Design the post that holds a 33 g satellite receiver with a compass at least 70 mm above the canopy roof of a spraying drone, clear of the power leads. Its foot has a 5.1 mm bore, 16 mm deep, whose bottom lies 21 mm above the roof; an M3 set screw enters from the rear 25 mm above the roof. The receiver has a socket of the same bore, 8 mm deep, with a flat at the rear 2.05 mm from its axis, and is glued on. The compass must point the same way after every refit. The post stands in spray, gets knocked in transport, and must not disturb the compass. The yearly need is 20.

The compass rules out magnetic steel, and a slender post that gets knocked wants a high yield strength. I take 5 mm round bar in 7075-T6, sawn to length and anodised against the spray.

A length of 68 mm puts the receiver's underside at 21 + 68 - 8 = 81 mm above the roof. With 16 mm in the foot and 8 mm in the receiver, 44 mm stand free.

Heading is carried by two milled flats, one at each end, 2 mm from the axis and in one plane. The set screw presses on the lower flat 4 mm from the rod's end, and the upper one meets the flat in the receiver's socket. Both flats are 9 mm long: the upper covers the 8 mm socket, and the lower stays inside the foot, so the free length that bends keeps nearly its full round section.

CAD program (FreeCAD, mm):

```python
"""Short mast. z = 0 is its lower end, 21 mm above the canopy roof; y points to the rear."""

import FreeCAD as App
import Part
from FreeCAD import Vector

ROD_D = 5
ROD_LENGTHS = (68, 78)
ROD_FLAT_Y, ROD_FLAT_L = 2, 9  # two flats in one plane carry the heading from the foot to the compass
length = ROD_LENGTHS[0]

rod = Part.makeCylinder(ROD_D / 2, length)
for z in (0, length):
    rod = rod.cut(Part.makeBox(ROD_D, ROD_D, 2 * ROD_FLAT_L, Vector(-ROD_D / 2, ROD_FLAT_Y, z - ROD_FLAT_L)))

result = rod
Part.show(result)
```
